Six power transistors on a drive board get rid of their heat through the unit's metal cover. Something soft must bridge the gap.
- Transistors: 3.3 x 3.3 mm each, in one row 32.9 mm long, faces level; together up to 2 W.
- Cover: a flat land 1.6 mm away, reaching at least 8 mm to either side of the row's centre line.
- Temperature drop across the gap: 20 K at most, with the cover at up to 85 °C.
- It must insulate, make up for small height differences, and stay on the cover when that is taken off.
- Yearly quantity: 1,200.

One strip for all six transistors is quicker to place than six pads. It measures 36 x 6 mm, so it overlaps the row by about 1.5 mm at each end and 1.35 mm at each side, and placing it by hand is good enough.

A ceramic-filled silicone of 3 W/m K insulates and stays soft at 85 °C. At 2 mm thick it is squeezed by a fifth in the 1.6 mm gap, which takes up height differences. Through the transistors' 65 mm², the drop is 0.0016 / (3 × 0.000065) = 8.2 K/W, or 16 K at 2 W.

A steel-rule die cuts it from sheet. The corners have a 1 mm radius. The sheet must be ordered with only one tacky face. That face is pressed onto the cover; the other is dry and lets go of the transistors, so the pad stays on the cover when that is taken off.

The part in CadQuery (millimetres):

```python
"""Thermal pad."""

import cadquery as cq

PAD_L, PAD_W, PAD_T, PAD_R = 36, 6, 2, 1  # squeezed by a fifth

result = (
    cq.Workplane("XY")
    .rect(PAD_L, PAD_W)
    .extrude(PAD_T)
    .edges("|Z")
    .fillet(PAD_R)
)
```
